Under each motor of an outdoor drone, a flat lid closes the room that holds the electronics, and this part seals the joint to IP54. The rim above the lid has this outline: a 72 mm circle that runs out along tangents to a straight end 35 mm wide, 48 mm from the centre. The lid lies 0.2 mm inside it all round, and its two corners are rounded to 2 mm. The rim is 1.5 mm thick. Opposite the straight end, a bonded lamp window replaces 12 mm of it, and the joint behind the window lies 1.5 mm inside the outline. Three spacers, 5.5 mm across flats and 27.5 mm from the centre, hold the lid 1.1 mm from the rim. Dealers open the lid for repairs. Make 600 a year.

The spacers fix the gap at 1.1 mm, so the seal must be soft enough to fill it without bowing a thin lid. I choose closed-cell foam 1.5 mm thick, which is squeezed by 0.4 mm, or about a quarter. It is self-adhesive and stays on the lid when that is opened.

The band ends flush with the lid, 0.2 mm inside the rim's outer edge, so it does not squeeze out past the rim. It is 3.8 mm wide although the rim is only 1.5 mm. A strip as narrow as the rim would be hard to lay, and at the lamp the wider band also covers the joint behind the window. Its inner edge is 32 mm from the centre on the round part and clears the spacers by more than 1 mm.

It is a flat ring with no holes, laser-cut from sheet.

The part in CadQuery (millimetres):

```python
"""Seat gasket. Self-adhesive closed-cell foam, squeezed by a quarter between the cover and the pod's rim."""

import math
import cadquery as cq

POD_D = 72
ROOM_CORNER = 7.5
COVER_IN = 0.2
GASKET_T = 1.5
GASKET_W = 4
NECK_X = -48
NECK_W = 35


def polar(radius, angle):
    return radius * math.cos(math.radians(angle)), radius * math.sin(math.radians(angle))


def tangent(point, radius, side):
    """Where a line from the point touches a circle about the origin."""
    return polar(radius, math.degrees(math.atan2(point[1], point[0]) + side * math.acos(radius / math.hypot(*point))))


def pod_plate(inset, corner):
    """The rim's outline, moved inward by inset: a circle that runs out along tangents to a straight end at -x."""
    left, right = (NECK_X, -NECK_W / 2), (NECK_X, NECK_W / 2)
    return (
        cq.Workplane("XY")
        .moveTo(*left)
        .lineTo(*tangent(left, POD_D / 2, 1))
        .threePointArc((POD_D / 2, 0), tangent(right, POD_D / 2, -1))
        .lineTo(*right)
        .close()
        .offset2D(-inset)
        .extrude(GASKET_T)
        .edges("|Z and <X")
        .fillet(corner)
    )


outside, inside = pod_plate(COVER_IN, 2), pod_plate(GASKET_W, ROOM_CORNER)
result = outside.cut(inside)
```
